Please design the lid that closes a robot hand's wrist housing and carries the wrist servo.

Datum: the servo's shaft, x along the housing. The housing is 72 x 48 mm with fully round ends, centred at x 7, and has M3 inserts at x -13 and 27, y ±17.5.

The servo comes in from above and rests on its ears. Its body is 40.4 x 20 mm, from x -10.1 to 30.3. The ear holes, for M3, lie at x -14.65 and 34.85, y ±5. At the x -10.1 end a lead grommet, 6.5 mm wide, sticks out 3 mm, and the 3.3 mm wide lead leaves through it. Both must pass the lid. A nest in the housing steadies the servo's lower end sideways.

When someone lifts the product by the hand, the servo loads the lid with up to 1.0 N m along x. Indoor use, 200 a year.

Everything here lies in one plane, so a laser-cut plate does the job: black acetal, 3 mm thick, with the housing's own outline and eight 3.3 mm holes.

The window is the interesting part. A notch long enough for the whole grommet would eat into the seat of the servo's ear. I make the window 41.9 mm long instead, so the servo goes in 1 mm off its place and then slides back. The notch then reaches only to x -12.5, and the grommet passes it with 0.4 mm to spare. A narrower notch, 4 mm wide, lets the lead through.

A moment of 1.0 N m over the 49.5 mm between ear holes puts 20 N on each end, or 10 N a screw, 12.5 mm inside the housing screws. At the narrower end about 7.7 mm of width remains beside a hole, so 125 N mm / 11.5 mm³ = 11 MPa, low for acetal. Bending across the servo rests partly on the nest, and needs a lifting test.

The model, in CadQuery:

```python
"""Drum lid."""

import cadquery as cq

M3_CLEAR = 3.3
PLATE_T = 3
WINDOW_PLAY = 0.5
DRUM_L = 72
DRUM_W = 48
DRUM_X = 7
LID_SCREWS = [(DRUM_X + a * 20, b * 17.5) for a in (-1, 1) for b in (-1, 1)]
WINDOW_SHIFT, GROMMET_NOTCH, LEAD_NOTCH = 1, (2.4, 7), (4, 4)


class STANDARD:  # 40 x 20 class, 25-tooth spline
    length = 40.4
    width = 20
    pitch = 49.5
    across = 10
    axis = 10.1


case_middle = lambda s: s.axis - s.length / 2
ear_holes = lambda s: sorted({(case_middle(s) + a * s.pitch / 2, b * s.across / 2) for a in (-1, 1) for b in (-1, 1)})

lid = (
    cq.Workplane("XY")
    .moveTo(DRUM_X, 0)
    .slot2D(DRUM_L, DRUM_W)
    .extrude(PLATE_T)
    .faces(">Z")
    .workplane(origin=(0, 0, 0))
    .pushPoints(LID_SCREWS + [(-x, y) for x, y in ear_holes(STANDARD)])
    .hole(M3_CLEAR)
)

window = (
    cq.Workplane("XY")
    .moveTo(WINDOW_SHIFT / 2 - case_middle(STANDARD), 0)
    .rect(STANDARD.length + WINDOW_PLAY + WINDOW_SHIFT, STANDARD.width + WINDOW_PLAY)
    .extrude(PLATE_T)
)
for depth, width in (GROMMET_NOTCH, LEAD_NOTCH):
    notch = (
        cq.Workplane("XY")
        .moveTo(-STANDARD.axis, 0)
        .rect(2 * depth, width)
        .extrude(PLATE_T)
        .edges("|Z")
        .fillet(1)
    )
    window = window.union(notch)

result = lid.cut(window)
```
